- Carries a finger's press from the hood of a small drone down to a switch on its main board.
- All heights are from the board's top face, on the switch's axis.
- Switch: body 6 x 6 mm, 3.5 high; stem 3.5 mm in diameter, top at 9.5; travel 0.25 mm at 1.6 N.
- Hood: 1.2 mm thick, outer face at about 25.5, falling some 15° toward the tail. It has a round hole of 6.2 to 6.3 mm.
- The hood is fitted afterwards, straight down over the button, and comes off for service.
- The button must not fall out in any attitude, and a hard push must not rest on the stem alone.
- Quantity: 100,000 a year. Dry outdoor use.

The hood's outer face lies about 16 mm above the stem, so the button is a long hollow plunger, moulded in ABS. It tapers to 5.4 mm at the hood, which leaves about 0.4 mm all round in the hole, and its top at 26.3 stands about 0.8 mm proud in the middle.

A shoulder inside rests on the stem through a rubber pad. Below it, a skirt with a 3.7 mm bore reaches 5.5 mm down round the stem and keeps the button upright without glue. The skirt ends 0.5 mm above the switch's body, but the stem stops after 0.25 mm. Without the pad, the skirt would then still hang 0.25 mm clear, and a hard push would rest on the stem alone, which the brief forbids. A skirt 0.25 mm longer would leave nothing for tolerances: a tenth too long, and it lands before the click. So the shoulder stands 1 mm above the stem, and the pad between them is 3.5 mm across, 1 mm thick and of 70 Shore A. It is laid on the stem before the button and lies loose in the skirt's bore. About 3 mm² of it bears, at a modulus of some 5.5 MPa: at 1.6 N it gives about 0.1 mm, so the switch clicks with 0.15 mm to spare, and at about 6 N it gives 0.25 mm and the skirt lands. Samples must show both.

Four ribs widen the button to at least 7.4 mm, too wide for the hole. They end at 22.8, just under the hood, so the button stays captive yet lets the hood lift away. The bore opens downward and everything tapers upward, so the mould parts at the mouth.

CAD program (build123d, mm):

```python
"""Power button. Drawn from the top of the switch's stem, on which it rests through a rubber pad."""

import math
from build123d import *

WALL = 1.2
MAIN_T = 1
MAIN_Z = 33.5
BUTTON_D = 5.6
BUTTON_TOP = 60.8
SWITCH_H = 9.5
SWITCH_BODY = 3.5
SWITCH_STEM = 3.5
PAD_T = 1  # rubber pad between stem and shoulder; it gives way under a hard push until the foot lands
BUTTON_KEEPERS, BUTTON_STROKE = 3.5, 0.5  # where its four ribs end, below its top; the gap between its foot and the switch's body


def slope(degrees):
    return math.tan(math.radians(degrees))


def inset(points, by):
    """A clockwise outline moved inward, with mitred corners."""
    out = []
    for a, b, c in zip([points[-1], *points], points, [*points[1:], points[0]]):
        n, m = (Vector(q[1] - p[1], p[0] - q[0]).normalized() for p, q in ((a, b), (b, c)))
        move = (n + m) * (by / (1 + n.dot(m)))
        out.append((b[0] + move.X, b[1] + move.Y))
    return out


def facets(sections):
    """A ruled loft through polygons."""
    return Solid.make_loft([Wire.make_polygon(points) for points in sections], ruled=True)


def place(axis, u, v, w):
    """The point (u, v) of an outline that stands at w along the axis."""
    return {"x": (w, u, v), "y": (u, w, v), "z": (u, v, w)}[axis]


def prism(axis, outline, start, end, taper=0):
    """An outline drawn along an axis; a clockwise one narrows by taper on its way."""
    if taper:
        return facets([[place(axis, *p, start) for p in outline], [place(axis, *p, end) for p in inset(outline, taper)]])
    return Solid.extrude(Face(Wire.make_polygon([place(axis, *p, start) for p in outline])), place(axis, 0, 0, end - start))


def rib(u0, u1, v0, v1, start, end, draft=0.7, axis="z"):
    """A block that is as given at its end and grows by its draft toward its start."""
    (u0, u1), (v0, v1) = sorted((u0, u1)), sorted((v0, v1))
    return prism(axis, [(u0, v0), (u0, v1), (u1, v1), (u1, v0)], end, start, -abs(end - start) * slope(draft))


high, foot, r = BUTTON_TOP - MAIN_Z - MAIN_T - SWITCH_H, SWITCH_BODY + BUTTON_STROKE - SWITCH_H, BUTTON_D / 2
with BuildPart() as button:
    with BuildSketch(Plane.XZ) as section:
        bore = SWITCH_STEM / 2 + 0.1
        Polygon((0, high), (0, high - WALL), (1.2, high - WALL), (1.35, PAD_T), (bore, PAD_T), (bore + 0.05, foot + 0.3), (bore + 0.25, foot), (r + 0.1, foot), (r - 0.12, high), align=None)
        fillet(section.vertices().group_by(Axis.Y)[-1].sort_by(Axis.X)[-1], 0.6)
    revolve(axis=Axis.Z)
    keeper = rib(r - 0.4, r + 0.9, -0.35, 0.35, foot, high - BUTTON_KEEPERS, 0.5)
    add([keeper.rotate(Axis.Z, 45 + 90 * k) for k in range(4)])  # keep it captive under the hood

result = button.part
```
